Between the lower and upper halves of a robot's body, this wall hides and guards the electronics at the sides and rear. In millimetres from the body's centre and the ground (x across, y rearward), it stands on a floor at z 163 below a loaded tray at z 206 that must not rest on it, with outer faces at x ±250 and y 340, and meets a front wall at y 8. Drive wheels of 82.5 mm radius cut through its line on both sides, turning about y 156, z 82.5; on the right a removable flush cover fills y 30 to 112.5, z 168.6 to 201.4, and 400 are built a year, for dry indoor use.

The tray sags a little under load, so the wall stops at z 205, 1 mm short of it. That makes it a cover and not a support, and 2 mm S235 is ample. One laser-cut strip, about 1.12 m long and 42 mm high, is formed into a U with two 45 mm corners on a radius tool. There is no joint at the rear, only one at each side where it meets the front wall.

The tyres rise just above the floor, so each side has an arch of 87 mm radius, 4.5 mm clear of the tyre. It cuts only 6.5 mm into the wall's lower edge.

The cover's opening is 87 × 34 mm. It leaves 0.6 mm above and below the cover, 1.5 mm behind it and 3 mm at its front edge, where a fingernail gets in. The strips above and below are narrow, 3 and 5 mm. A 4 mm hole goes through each side near the rear.

The model, in OpenSCAD:

```openscad
// Rear core wall.

$fn = 96;

WIDTH = 550;
FLOOR_TOP = 163;
SLOT_TOP = 206;
CORE_X = 250;
CORE_REAR = 340;
CORE_NOSE = -242;
CORE_CORNER = 45;
CORE_T = 2;
CORE_SEAM = 1;
CORE_KNEE = CORE_NOSE + CORE_X;
CORE_TOP = SLOT_TOP - 1;  // the walls stand clear of the tray and take none of the payload
WALL_HOLE_AT = [269, 172];
WALL_HOLE_D = 4;
HATCH_Y = [27, 114];
HATCH_Z = [168, 202];
HATCH_R = 4;
ARCH_R = 87;
WHEEL_D = 165;
AXLE_Y = 156;
AXLE_Z = WHEEL_D / 2;
WALL_FRONT = CORE_KNEE + 1.5 * CORE_SEAM;
eps = 0.01;

// A bore along x through both side walls, at [y, z].
module bore(d, at) {
    translate([-WIDTH, at[0], at[1]])
        rotate([90, 0, 90])
            cylinder(d = d, h = 2 * WIDTH);
}

// A rectangle with rounded corners.
module window(xs, ys, radius) {
    translate([xs[0], ys[0]])
        offset(r = radius)
            translate([radius, radius])
                square([xs[1] - xs[0] - 2 * radius, ys[1] - ys[0] - 2 * radius]);
}

// The core between the shells, from the front edge of the wall to the rear.
module core_outline(inset, front) {
    x = CORE_X - inset;
    rear = CORE_REAR - inset;
    r = CORE_CORNER - inset;
    hull() {
        translate([-x, front])
            square([2 * x, rear - r - front]);
        for (side = [-1, 1])
            translate([side * (x - r), rear - r])
                circle(r);
    }
}

difference() {
    translate([0, 0, FLOOR_TOP])
        linear_extrude(CORE_TOP - FLOOR_TOP)
            difference() {
                core_outline(0, WALL_FRONT);
                core_outline(CORE_T, WALL_FRONT - eps);
            }
    bore(2 * ARCH_R, [AXLE_Y, AXLE_Z], $fn = 192);
    bore(WALL_HOLE_D, WALL_HOLE_AT);
    // the hatch opens the left wall only
    translate([-WIDTH, 0, 0])
        rotate([90, 0, 90])
            linear_extrude(WIDTH)
                window(HATCH_Y, HATCH_Z, HATCH_R);
}
```
